- Four of these hold a robot's deck above its chassis plate, at x = ±152 and y = ±92 mm from the centre.
- Chassis: steel, 3 mm, with 5.5 mm holes for M5 screws from below.
- Deck: aluminium, 5 mm, countersunk for M5 screws from above.
- The deck's underside must lie 91 mm above the chassis' top.
- A tyre turns 22 mm from each pillar's axis on a level floor. Its wheel rides on a swing arm, which brings it as near as 19.8 mm.
- Load per pillar: 75 N of weight, and 180 N up or down when someone pushes the full robot to the point of tipping.
- Inside a cover, occasionally damp.
- 1,200 are needed each year.

The length matters most: four equal pillars keep the deck level. Turning faces both ends square and 91 mm apart in the same work as the threads. Aluminium 6061-T6 is light, takes a sound M5 thread and needs no coating here.

The diameter is 16 mm. It leaves 14 mm to the tyre on a level floor, 11.8 mm when the arm has swung fully, and a broad seat under each plate. Stress does not set it: 75 + 180 = 255 N on an end face, 15 mm across inside its chamfer and less the thread, 177 − 20 = 157 mm², is 1.6 MPa.

Each end has a blind M5 thread 14 mm deep. A 12 mm screw through the chassis engages 9 mm, and a 16 mm countersunk screw through the deck engages 11 mm, so neither reaches the bottom. Separate threads also let the pillars be fixed to the chassis before the deck is lowered on. Edges have 0.5 mm chamfers, and both ends are alike, so the pillar cannot be fitted upside down.

The part in FreeCAD (millimetres):

```python
"""Base pillar."""

import FreeCAD as App
import Part
from FreeCAD import Vector

CHASSIS_Z, CHASSIS_T = 70, 3
DECK_Z = 164
PILLAR_D = 16
CHASSIS_TOP = CHASSIS_Z + CHASSIS_T
TAP_DEPTH = 14  # blind threads

height = DECK_Z - CHASSIS_TOP

pillar = Part.makeCylinder(PILLAR_D / 2, height)
pillar = pillar.makeChamfer(0.5, [e for e in pillar.Edges if isinstance(e.Curve, Part.Circle)])
for point, way in (
    (Vector(0, 0, 0), Vector(0, 0, 1)),
    (Vector(0, 0, height), Vector(0, 0, -1)),
):
    pillar = pillar.cut(Part.makeCylinder(2.5, TAP_DEPTH, point, way))

result = pillar
Part.show(result)
```
